- A glowing strip in the side of a serving tray, showing guests which tray is theirs.
- Tray outline at its lower edge: 498 x 406 mm with corner radius 146, narrowing upward by 1 degree a side. Datum: that lower edge.
- The tray's rim has a notch on each 406 mm side: 292 long at its top, ends leaning out 2 degrees, top corners of radius 4, 9 high, 8 deep, open below. Its roof is the cut edge of the tray's 3.5 mm wall; further in there are only the ends of ribs, 23 apart.
- An LED strip, 1 W, is stuck under the ends of these ribs. It fills the space from 4 to 7.5 mm in from the outline and the top 2 mm of the height, and shines outward.
- The visible face must be flush with the tray, and single LEDs should not show.
- Hands grip the rim, and it is wiped with cleaner many times a day. The tray carries the load.
- Eight per robot: 48,000 a year.

The strip has to spread the light of LEDs that sit close behind it, and stand hands and cleaner. Diffusing polycarbonate suits this, moulded to the tray's curve: the notch is longer than the tray's straight side, so a flat strip wouldn't lie flush at the ends. Polycarbonate stands neutral cleaners, but ammonia and strong alkalis craze it, so the robot's cleaning instructions must rule them out.

The wall is 3.2 mm at the lower edge and about 2.9 mm at the top. That is as thick as the LED strip allows while leaving roughly 1 mm between them, which helps the light spread. The LEDs are still only about 4 mm behind the outer face, so the LED strip must have them no more than about 4 mm apart, or they show as dots. The outer face leans 1 degree with the tray and the inner one leans the other way, so the piece leaves its mould downward, thick edge first.

It is 0.4 mm shorter than the notch and 0.1 mm lower, which leaves room for the adhesive. The top corners are rounded like the notch. Both sides of the tray take the same piece, turned half round, so one shape serves all 48,000.

The model, in FreeCAD:

```python
"""Tray light. The origin is in the middle of the tray, 16 mm above its lower edge."""

import math
import FreeCAD as App
import Part
from FreeCAD import Vector

TAPE = 0.1
TRAY = (498, 406, 146)  # across, fore and aft, corner radius
TRAY_BOTTOM = -16
TRAY_WALL = 3.5
TAB_R = 4
TRAY_LIGHT_LENGTH, TRAY_LIGHT_TOP = 292, -7


def tan(angle):
    return math.tan(math.radians(angle))


def rounded(w, h, r, z):
    x, y = w / 2 - r, h / 2 - r
    corners = ((x, y, 0), (-x, y, 90), (-x, -y, 180), (x, -y, 270))
    arcs = [Part.makeCircle(r, Vector(cx, cy, z), Vector(0, 0, 1), a, a + 90) for cx, cy, a in corners]
    edges = []
    for arc, following in zip(arcs, arcs[1:] + arcs[:1]):
        start, end = arc.Vertexes[-1].Point, following.Vertexes[0].Point
        edges += [arc, Part.LineSegment(start, end).toShape()]
    return Part.Wire(edges)


def tapered(w, h, r, z, length, draft=0.0):
    """A rounded rectangle that rises from z, and widens by draft."""
    grow = abs(length) * tan(draft)
    lower = rounded(w, h, r, z)
    upper = rounded(w + 2 * grow, h + 2 * grow, r + grow, z + length)
    return Part.makeLoft([lower, upper], True, True)


def tray_body(inset, z0, z1, draft=-1.0):
    """The tray's outline, set in by inset at z0."""
    return tapered(TRAY[0] - 2 * inset, TRAY[1] - 2 * inset, TRAY[2] - inset, z0, z1 - z0, draft)


def hump(length, z0, z1, lean):
    """A tab or a notch that runs right across the tray; length is at its top, whose corners are round."""
    top = length / 2
    bottom = top + (z1 - z0) * tan(lean)
    points = [Vector(-300, y, z) for y, z in ((bottom, z0), (top, z1), (-top, z1), (-bottom, z0))]
    body = Part.Face(Part.makePolygon(points + points[:1])).extrude(Vector(600, 0, 0))
    corners = [e for e in body.Edges if abs(e.CenterOfMass.z - z1) < 0.001 and abs(e.CenterOfMass.y) > 1]
    return body.makeFillet(TAB_R, corners)


light = tray_body(0, TRAY_BOTTOM, TRAY_LIGHT_TOP)
light = light.cut(tray_body(TRAY_WALL - 0.3, TRAY_BOTTOM - 1, 0, 1))
tab = hump(TRAY_LIGHT_LENGTH - 0.4, TRAY_BOTTOM - 1, TRAY_LIGHT_TOP - TAPE, 2)
light = light.common(tab.translated(Vector(300, 0, 0)))

result = light.removeSplitter()
Part.show(result)
```
